The powered left thigh of a walking exoskeleton needs a lid on the side facing the patient. It keeps fingers and clothing off a motor, a driver board and their wiring.

Place x from the hip axis down the thigh, y backward, and height from the frame's inner face. The frame is 74 mm wide at x 98. It narrows to y −25 in front by x 262; behind, it keeps y 28 from x 154 to 274, then goes to 25. It ends at x 320. The hip's gear case ends at x 90 and stands 12.5 high. The motor rises 6.5 and the wiring up to 9.5. A 7 mm cable bundle enters from behind at x 137, and a 6 mm one leaves there at x 275; both are plugged in first. M3 threads wait at x 108, y ±28, in the frame, and at x 298, y ±19.6, in a steel plate 0.5 below its face. The patient's cuff comes within 24 mm of the frame. Its carrier, a plate 8 mm thick and 46 wide, slides across the frame's rear edge at y 28 and on past the lid, in either of two seats between x 172 and 258. 150 a year.

At 150 a year a mould would not pay for a shape that tapers both ways, so the lid is printed in PA12 powder, with 1.7 mm walls.

It starts flush with the gear case, 12.5 mm high, and stays nearly level to x 284. That leaves about 10 mm inside for the wiring. Beyond the board it slopes down to 4.5 mm at the tip. The end toward the gear case is open; the case itself closes it, 0.4 mm away.

The cables are already plugged in, so their openings are notches from the rim, 30 and 16 mm long, and the lid drops over them. Four posts take the M3 screws, with heads sunk below the surface. The two lower posts reach 0.5 mm past the rim, because the steel plate lies that much deeper. The edges of the face are rounded to 2.8 mm, as the patient's leg and clothing brush past; that leaves 1.2 mm of wall there.

The cuff's carrier slides at y 28, along the frame's rear edge. The print may be 0.3 mm out and the screws let it shift by 0.2, so a lid flush with that edge could stand 0.5 mm in the carrier's way. From x 154 to 274 the lid's rear side therefore lies 0.8 mm further in, inside and out, at y 27.2. That leaves the carrier at least 0.3 mm.

The model, in CadQuery:

```python
"""Thigh inner cover left.

x and y are the brief's. z = 0 is the middle of the 27 mm thick frame. The lid is drawn upward and mirrored
at the end, so a height h over the frame's inner face lies at z = -13.5 - h.
"""

import math
import cadquery as cq

HALF = 13.5
CASE_STEP = -26
CASE_END = 90
COVER_WALL = 1.7
LINK_END, INNER_COVER_Z = 320, (25.2, 18)
LINK_Y = 37
LINK_TIP_Y = 25
BAR_T = 16
THIGH_BACK = 28
CARRIER_GAP = 0.8  # the cuff's carrier slides past the lid at THIGH_BACK
KEEPER = (44, 2 * LINK_TIP_Y, 5)
CLAMP_X = LINK_END - KEEPER[0] / 2
LINK_EDGE = [(98, -LINK_Y, 50), (262, -LINK_TIP_Y, 200), (LINK_END, -LINK_TIP_Y, 4), (LINK_END, LINK_TIP_Y, 4),
             (288, LINK_TIP_Y, 20), (274, THIGH_BACK - CARRIER_GAP, 20), (154, THIGH_BACK - CARRIER_GAP, 50),
             (98, LINK_Y, 50)]
LINK_COVER_SCREWS = [(108, -28), (108, 28), (CLAMP_X, -19.6), (CLAMP_X, 19.6)]
CABLE_NOTCHES = [(122, 152), (268, 284)]
CLEAR = {3: 3.4}


def outline(plane, *corners):
    """A closed wire through corners (u, v) or (u, v, radius); the first corner is sharp."""
    wire = cq.Workplane(plane).moveTo(*corners[0])
    for before, corner, after in zip(corners, corners[1:], corners[2:] + corners[:1]):
        if len(corner) > 2:
            p, r = cq.Vector(*corner[:2]), corner[2]
            u = (cq.Vector(*before[:2]) - p).normalized()
            w = (cq.Vector(*after[:2]) - p).normalized()
            half = u.getAngle(w) / 2
            start = p + u * (r / math.tan(half))
            middle = p + (u + w).normalized() * (r / math.sin(half) - r)
            end = p + w * (r / math.tan(half))
            wire = wire.lineTo(start.x, start.y).threePointArc((middle.x, middle.y), (end.x, end.y))
        else:
            wire = wire.lineTo(*corner)
    return wire.close()


def link_edge(inset):
    """The outline of a link's covers."""
    return [(min(x, LINK_END - inset), y - math.copysign(inset, y), r) for x, y, r in LINK_EDGE]


def cover_height(line, x):
    (x0, z0), (x1, z1) = line[:2] if x < line[1][0] else line[1:]
    return z0 + (z1 - z0) * (x - x0) / (x1 - x0)


def cover_body(line, inset):
    """The tapering side of a link, or the room under it."""
    edge = link_edge(inset)
    start = CASE_END + 0.4 - inset
    plan = outline("XY", (start, edge[0][1]), *edge, (start, edge[-1][1])).extrude(40 - HALF)
    profile = outline(
        "XZ",
        (-50, cover_height(line, -50) - inset),
        (line[1][0], line[1][1] - inset, 100),
        (330, cover_height(line, 330) - inset),
        (330, 0),
        (-50, 0),
    ).extrude(50, both=True)
    return plan.translate((0, 0, HALF)).intersect(profile)


# Corners (x, height) of the cover's face
line = [(CASE_END, -CASE_STEP), (LINK_END - 36, INNER_COVER_Z[0]), (LINK_END, INNER_COVER_Z[1])]

# The rim is rounded all along, except where the lid meets the case
cover = cover_body(line, 0).edges("not (|Z or <Z or (|Y exc >X))").fillet(2.8)
cover = cover.cut(cover_body(line, COVER_WALL))

# Screw seats
low_feet = BAR_T / 2 + KEEPER[2]
for (x, y), foot in zip(LINK_COVER_SCREWS, (HALF, HALF, low_feet, low_feet)):
    top = cover_height(line, x + 4.2) - 0.8
    cover = cover.union(cq.Workplane("XY", origin=(x, y, foot)).circle(8.4 / 2).extrude(top - foot))
cover = (
    cover.copyWorkplane(cq.Workplane("XY", origin=(0, 0, 40)))
    .pushPoints(LINK_COVER_SCREWS)
    .cboreHole(CLEAR[3], 6.2, 40 - HALF - 2, 40)
)

# Cable notches
for x0, x1 in CABLE_NOTCHES:
    notch = (
        cq.Workplane("XZ", origin=((x0 + x1) / 2, 20, 22.4 / 2))
        .rect(x1 - x0, 22.4)
        .extrude(-(LINK_Y - 20))
        .edges("|Y")
        .fillet(3)
    )
    cover = cover.cut(notch)

result = cover.mirror("XY")
```
